In a robot's shoulder joint, this part holds the still half of a hollow motor and closes the back of the reducer, whose rear face is the datum for all distances, counted rearward. The reducer has a 55 mm register, 1.7 mm deep, a 58 x 1 mm O-ring let into its rear face, and six M3 threads on a 67.2 mm circle; then follow a shaft seal (31.7 mm ring under a 1.5 mm O-ring, 2.4 mm wide), a 37 x 4 mm ball bearing from 2.2 mm that locates the shaft, and a 56 mm stator whose 16 mm stack starts at 8.7 mm, with end windings 53.4 mm across and 2 mm long. From behind enters a 57 mm spigot that reaches from its shoulder at 34 mm forward to 28.4 mm, with a shield in front of it from 27.4 mm and three radial M2 threads at 31.15 mm. Motor torque peaks at 1.6 N m, heat must get out, the surrounding bore is 74 mm, and 400 are needed a year.

Seal, bearing, stator and both spigots must share one axis, so this is a single turned piece. 6061 aluminium leads the stator's heat outward, and 1.6 N m hardly loads it.

A 54.97 mm spigot, 1.5 mm high, centres it in the reducer. The flange is 73.6 mm across and 4 mm thick. The can behind it is 60 mm, which leaves a 6.8 mm ledge for the 5.5 mm heads of the M3 screws.

The seal's groove is 34.37 mm across, so the O-ring is squeezed by only 11% and drags little. The bearing's seat is 37.02 mm: the outer ring slides in, and no press force crosses the balls. Its shoulder stops it only in front, so retaining compound holds it in the seat. The stator is bonded in a 56 mm bore with a 2 mm wall, against a shoulder whose 54 mm bore clears the end winding. At the rear the bore opens to 57 mm for shield and spigot, and three 2.4 mm holes pass the radial screws. The piece is anodised black.

CAD program (CadQuery, mm):

```python
"""Large housing. Carries seal, front bearing and stator, and is screwed to the back of the reducer.
z = 0 is the joint's turning seam, 10.5 in front of the reducer's rear face, and rearward is -z."""

import math
import cadquery as cq

CLEAR = {2: 2.4, 2.5: 2.9, 3: 3.4, 4: 4.5, 5: 5.5, 6: 6.6, 12: 13}
FIT = 0.03
EDGE = 0.3
SLIDE = 0.02
RING_BEARINGS = {10: ("6700", 15), 12: ("6701", 18), 17: ("6703", 23), 20: ("6704", 27), 25: ("6705", 32), 30: ("6706", 37)}
BEARING_WIDTH, PILOT, SHIELD, SPACER = 4, 1.5, 1, 3.7
SEAL_WIDTH, SEAL_WALL, CORD, SQUEEZE = 2.5, 0.85, 1.5, 0.11    # PTFE ring on the motor shaft, and the O-ring that presses it lightly: greased, it drags 3 to 7% of the motor's torque
REAR_WALL = 5.5

rim, ring, pilot = 74, 10.5, 55
screw, screws, circle = 3, 6, 67.2
case, stator, stack, front = 60, 56, 20, 30

clock = 90 / screws                         # of the first axial screw, between two radial ones
foot = screw + 1                            # thickness under the housing's screws
bearing_z = -ring - 2.2                     # front face of the motor shaft's front bearing
wall_z = bearing_z - BEARING_WIDTH
rotor_z, rotor = wall_z - 2.5, stack - 4
rear_z = rotor_z - rotor - SPACER           # front face of the rear housing and of its bearing
cup_z = rear_z - REAR_WALL
shield_z = rear_z + SHIELD

lip = front / 2 + 0.4
seal = front / 2 + SEAL_WALL + (1 - SQUEEZE) * CORD
seat = (RING_BEARINGS[front][1] + SLIDE) / 2
bore = stator / 2


def chamfered(points):
    """A polygon's corners; one with a third number is cut off by that much."""
    out = []
    for before, p, after in zip([points[-1], *points], points, [*points[1:], points[0]]):
        if len(p) == 2:
            out.append(p)
            continue
        for q in (before, after):
            t = p[2] / math.dist(p[:2], q[:2])
            out.append((p[0] + t * (q[0] - p[0]), p[1] + t * (q[1] - p[1])))
    return out


profile = [
    (lip, -ring + PILOT),
    ((pilot - FIT) / 2, -ring + PILOT, EDGE),
    ((pilot - FIT) / 2, -ring),
    (rim / 2 - 0.2, -ring, EDGE),
    (rim / 2 - 0.2, -ring - foot, EDGE),
    (case / 2, -ring - foot),
    (case / 2, cup_z),
    (bore + 0.5, cup_z, EDGE),
    (bore + 0.5, shield_z),
    (bore, shield_z),
    (bore, rotor_z),
    (bore - 1, rotor_z),
    (bore - 1, wall_z),
    (seat, wall_z, EDGE),
    (seat, bearing_z),
    (seal, bearing_z, 0.2),
    (seal, bearing_z + SEAL_WIDTH + 0.2),
    (lip, bearing_z + SEAL_WIDTH + 0.2),
]

piece = cq.Workplane("XZ").polyline(chamfered(profile)).close().revolve(360, (0, 0), (0, 1))

ring_screws = (
    cq.Workplane("XY", origin=(0, 0, -ring + 0.3))
    .polarArray(circle / 2, clock, 360, screws)
    .circle(CLEAR[screw] / 2)
    .extrude(-foot - 0.6)
)
piece = piece.cut(ring_screws)

case_screw = (
    cq.Workplane("YZ", origin=(case / 2 - 2, 0, rear_z - REAR_WALL / 2))
    .circle(CLEAR[2] / 2)
    .extrude(2.3)
)
for angle in (100, 220, 340):
    piece = piece.cut(case_screw.rotate((0, 0, 0), (0, 0, 1), angle))

result = piece
```
